- Closes the electronics end of a small servo. Datum: its outer face, z = 0, at the body's centre.
- Centre case on top, from z 5.8: 40.3 × 20.2 mm, with sockets Ø3.5 × 4.2 deep at (±17.7, ±7.7).
- Four 2 mm screws pass through those points and clamp the whole case. Heads are Ø3.7 × 1.1 and mustn't stand out.
- Circuit board, 36.4 × 16.4 mm, lower face at z 3.0. Its four corners are cut away beyond x ±15.6 and y ±5.6, to pass the screws and what surrounds them. Chips within x −12 to −2 and 6 to 14, y ±4, need 2.0 mm of room under it.
- Motor Ø17.45 on x 10.4, from z 4.0 upward.
- A rubber grommet fills a notch in the case's −x end wall, 5 mm wide and open toward this part, which must close it.
- Dust and splashes, −10 to 50 °C.
- 20,000 a year.

This is a lightly loaded lid, so unfilled PA6 is enough. It is moulded as a tray with 1.25 mm walls and a 1.05 mm floor.

Sinking the 1.1 mm screw heads flush would cut right through that floor. The heads bear on solid corner posts, but their recesses reach 0.3 mm past these. Raised pads bring the floor there to z 2.1, which leaves 1.0 mm over the recesses. The head recesses are open at the corners.

The plain floor leaves 1.95 mm below the board. Two recesses 0.25 mm deep give the chips their 2.0.

The motor reaches x 19.1, beyond the end wall's inner face at 18.9. The wall is hollowed there to a 17.6 mm circle.

Spigots of 3.3 × 3.8 mm enter the case's sockets and carry the screw holes. A narrow bead, 0.25 mm high, seats on the case and closes the notch, so the clamp force falls on a small area instead of the whole rim.

The model, in build123d:

```python
"""Bottom cover."""

from math import radians, tan
from build123d import *

LENGTH = 40.3
WIDTH = 20.2
CORNER_R = 0.9
DRAFT = 0.6
LEAD_IN = 0.3
INSIDE_R = 0.4
Z_CASE = 5.8
SCREW_X, SCREW_Y = 17.7, 7.7
SCREWS = [(sx * SCREW_X, sy * SCREW_Y) for sx in (-1, 1) for sy in (-1, 1)]
X_MOTOR = 10.4
SCREW_HEAD_H = 1.1
HEAD_HOLE_D = 2.2
Z_SCREW = SCREW_HEAD_H  # the heads lie flush
TRAY_WALL, TRAY_FLOOR = 1.25, 1.05
BEAD_H, BEAD_INSET = 0.25, 0.45
SPIGOT_D, SPIGOT_L = 3.3, 3.8
HEAD_ROOM_R = 2.05
HEAD_PAD_R, HEAD_PAD_H = 3.0, 2.1
RECESS_DEPTH, RECESS_W = 0.25, 9.2
MOTOR_ROOM_D = 17.6
RECESSES = [(-12.6, -1.5), (5.3, 14.5)]
PIP_X, PIP_D, PIP_H = -7.5, 1.2, 0.2
Z_MOTOR = 4.0
Z_MAIN_BOARD = Z_MOTOR  # it lies on the rim of the motor's end cap
UP = (Align.CENTER, Align.CENTER, Align.MIN)


def level(z):
    return Plane.XY.offset(z)


def flat_edges(builder, z):
    return builder.edges().filter_by(Plane.XY).filter_by_position(Axis.Z, z - 0.01, z + 0.01)


def drafted(size, height):
    return size - height * tan(radians(DRAFT))


with BuildPart() as cover:
    with BuildSketch(level(Z_CASE - BEAD_H)):
        RectangleRounded(LENGTH, WIDTH, CORNER_R)
    extrude(amount=BEAD_H - Z_CASE, taper=DRAFT)
    fillet(cover.faces().sort_by(Axis.Z)[0].edges(), 0.4)
    with BuildSketch(level(Z_CASE - BEAD_H)):  # the bead that seats on the centre case
        RectangleRounded(LENGTH - 2 * BEAD_INSET, WIDTH - 2 * BEAD_INSET, CORNER_R)
    extrude(amount=BEAD_H)
    with BuildSketch(level(Z_CASE)):
        Rectangle(LENGTH - 2 * TRAY_WALL, WIDTH - 2 * TRAY_WALL)
        with Locations(*[(x + (x > 0) * 2 - 1, y + (y > 0) * 2 - 1) for x, y in SCREWS]):  # corner posts
            RectangleRounded(SPIGOT_D + 2.2, SPIGOT_D + 2.2, SPIGOT_D / 2 + 0.1, mode=Mode.SUBTRACT)
    extrude(amount=TRAY_FLOOR - Z_CASE, taper=DRAFT, mode=Mode.SUBTRACT)
    fillet(flat_edges(cover, TRAY_FLOOR), INSIDE_R)
    with Locations((X_MOTOR, 0, Z_MAIN_BOARD)):  # the end wall is hollowed round the motor
        Cylinder(MOTOR_ROOM_D / 2, Z_CASE, align=UP, mode=Mode.SUBTRACT)
    with BuildSketch(level(TRAY_FLOOR)):  # pads over the screw heads
        with Locations(*SCREWS):
            Circle(HEAD_PAD_R)
        Rectangle(LENGTH - TRAY_WALL, WIDTH - TRAY_WALL, mode=Mode.INTERSECT)
    extrude(amount=HEAD_PAD_H - TRAY_FLOOR)
    with BuildSketch(level(TRAY_FLOOR)):  # room for the chips
        for start, end in RECESSES:
            with Locations(((start + end) / 2, 0)):
                RectangleRounded(end - start, RECESS_W, 1.5)
    extrude(amount=-RECESS_DEPTH, taper=45, mode=Mode.SUBTRACT)
    with Locations((PIP_X, 0, TRAY_FLOOR - RECESS_DEPTH)):
        Cone(PIP_D / 2, PIP_D / 2 - PIP_H, PIP_H, align=UP)
    with Locations(*[(x, y, Z_CASE) for x, y in SCREWS]):  # spigots that enter the centre case
        Cone(SPIGOT_D / 2, drafted(SPIGOT_D / 2, SPIGOT_L), SPIGOT_L, align=UP)
    chamfer(cover.edges().group_by(Axis.Z)[-1], LEAD_IN)
    with BuildSketch():  # the heads' recesses are open at the corners
        with Locations(*[(x + (x > 0) * 4 - 2, y + (y > 0) * 4 - 2) for x, y in SCREWS]):
            RectangleRounded(2 * HEAD_ROOM_R + 4, 2 * HEAD_ROOM_R + 4, HEAD_ROOM_R)
    extrude(amount=Z_SCREW, mode=Mode.SUBTRACT)
    with Locations(*[(x, y, Z_SCREW) for x, y in SCREWS]):  # screw holes, drafted from the heads
        reach = Z_CASE + SPIGOT_L - Z_SCREW
        Cone(HEAD_HOLE_D / 2, drafted(HEAD_HOLE_D / 2, reach), reach, align=UP, mode=Mode.SUBTRACT)

result = cover.part
```
